- Houses the bearings of a hinge on which a spray boom's carrier tilts.
- It is welded into a 20 mm hole across a 30 mm square stainless tube with 2 mm walls.
- A flanged polymer bush goes in from each side: 12 mm bore, 14 mm outside, 10 mm long, with a flange 20 mm across and 0.9 mm thick. They are a press fit and must stand in line.
- The tube swings in a fork 32.6 mm wide inside.
- Radial load 1.0 kN, slow swings of 30° each way.
- Hosed down daily, never greased.
- 100 a year.

Thin tube walls would give the bushes only 2 mm of seat each, so a sleeve runs right through. I turn it from stainless 304 bar, 19.9 mm outside and 30 mm long. It slips into the hole and ends level with the tube's faces, where the bushes' flanges bear.

The bore is turned to 13.7 mm, which leaves 3.1 mm of wall to stand the welding. It is reamed to 14 mm after welding, right through in one pass; this removes the distortion and puts both bushes on one line. A bore turned to 14 mm at once would leave the reamer no metal to true it with. The chamfers are turned 0.45 mm wide; at the bore's mouths the reamer leaves 0.3 mm of that, to lead the bushes in. The model shows the sleeve as turned, ready for welding.

The fork leaves 1.3 mm beside the tube, and the flange takes 0.9 mm of it. The weld round each end must therefore be dressed flat.

Over two bushes of 12 x 10 mm the 1.0 kN makes 4.2 MPa, light for a dry polymer at this speed.

The model, in CadQuery:

```python
"""Hinge sleeve."""

import cadquery as cq

FRAME_TUBE = (30, 3, 4)
TUBE = FRAME_TUBE[0]
HINGE_SLEEVE_D = 20
HINGE_BUSH = (12, 14, 10, 20, 0.9)
REAMING = 0.3  # left on the bore's diameter, to be reamed out after welding

sleeve = (
    cq.Workplane("XY", origin=(0, 0, -TUBE / 2))
    .circle((HINGE_SLEEVE_D - 0.1) / 2)
    .circle((HINGE_BUSH[1] - REAMING) / 2)
    .extrude(TUBE)
    .faces("|Z")
    .edges()
    .chamfer(0.3 + REAMING / 2)  # the reamer leaves 0.3 of the bore's chamfers
)

result = sleeve
```
